- Holds one plug-in arm of a six-rotor drone and passes its load to the frame.
- Datum: the mouth, where the arm's flange seats; distances run inward along the arm's axis.
- Frame: two 8 mm blocks with 40 mm bores, at 147.4 and 197.6 mm, each with a 4 mm dowel from the side.
- Arm: a spigot 39.95 mm across enters 62 mm. A 4 mm dowel at 38 mm, on top, keys it.
- A collar with an M48 x 1.5 thread pulls the arm home over the first 10 mm.
- A connector insert, 39.8 mm across, sits between 62.5 and 70 mm and is clocked by an M3 screw.
- Skin: a stub with a 48 mm bore and 52 mm outside ends at 32 mm. A 51.6 mm rubber sleeve bridges from it to this part.
- Load: 70 N m of bending at the mouth, from a force 492 mm outside it.
- To -40 °C, wet. 600 a year.

The shank, bores and thread share one axis, so this is a turned part in 6061, drilled afterwards for its dowels and screw. 

The bending grows inward. At the first block it is 70 x 639/492 = 91 N m. The shank there is 39.9 mm outside and 37 mm inside, with a section modulus of 1,625 mm³, so it sees 56 MPa. Its dowel hole is at the side, near the neutral axis. The shank bonds into the 40 mm bores.

The front is bored to 40 mm for 70 mm. The step at the end of that bore stops the connector insert. A 52 mm band from 13.5 to 31 mm carries the sleeve flush with the skin's stub. Behind it, 47.4 mm fits inside the stub with room for the skin to slide. A relief groove ends the thread, and a chamfer at the mouth leads the spigot in.

The model, in FreeCAD:

```python
"""Socket."""

import math

import FreeCAD as App
import Part
from FreeCAD import Vector

DIHEDRAL = 5
DOWEL_SEAT = 3.98
KEYWAY = 4.1
BLOCK_IN = 110
BLOCK_OUT = 160
JOINT = 308
THREAD = 48
THREAD_LENGTH = 10
RELIEF = (45.5, 3)
SOCKET_SHANK = [(38.9, -206), (39.9, -204), (39.9, -75), (44.5, -72.5), (44.5, -44), (47.4, -42.5), (47.4, -31), (52, -31)]
SOCKET_NOSE = [(52, -13.5), (51, -13), (THREAD, -13), (THREAD, -1.2), (45.6, 0)]
SOCKET_BORE, SOCKET_SEAT = 37, [(37, -70), (40, -70), (40, -1), (41.2, 0)]
SOCKET_PINS = [r / math.cos(math.radians(DIHEDRAL)) - JOINT for r in (BLOCK_IN, BLOCK_OUT)]  # a dowel places and clocks each block
KEY_X = -38
RECEPTACLE_SCREW = (-66.3, 22.2)
INSERT_ROLL = -45
ALONG_Y = App.Rotation(Vector(1, 0, 0), -90)


def section(outside, inside):
    """The half section of a turned piece, from its outer and inner outlines."""
    points = [Vector(s, 0, d / 2) for d, s in [*outside, *inside[::-1]]]
    return Part.Face(Part.makePolygon(points + points[:1]))


def groove(root, start, width, top=200):
    return section([(top, start), (top, start + width)], [(root, start), (root, start + width)])


def turned(profile):
    return profile.revolve(Vector(0, 0, 0), Vector(1, 0, 0), 360)


def hole(d, depth, place):
    return Part.makeCylinder(d / 2, depth, Vector(0, 0, -depth)).transformed(place.toMatrix())


def insert_screw(x, radius):
    """The seat of the set screw that clocks a connector insert. It is set once, with its tip loose in the insert, and clamps nothing."""
    roll = App.Rotation(Vector(1, 0, 0), INSERT_ROLL)
    return App.Placement(roll.multVec(Vector(x, 0, radius)), roll)


socket = turned(section(SOCKET_SHANK + SOCKET_NOSE, [(SOCKET_BORE, SOCKET_SHANK[0][1]), *SOCKET_SEAT]))
socket = socket.cut(turned(groove(RELIEF[0], -THREAD_LENGTH - RELIEF[1], RELIEF[1])))
for x in SOCKET_PINS:
    socket = socket.cut(hole(KEYWAY, 20, App.Placement(Vector(x, 30, 0), ALONG_Y)))
socket = socket.cut(hole(DOWEL_SEAT, 20, App.Placement(Vector(KEY_X, 0, 30), App.Rotation())))
socket = socket.cut(hole(3, 20, insert_screw(RECEPTACLE_SCREW[0], 30)))

result = socket.removeSplitter()
Part.show(result)
```
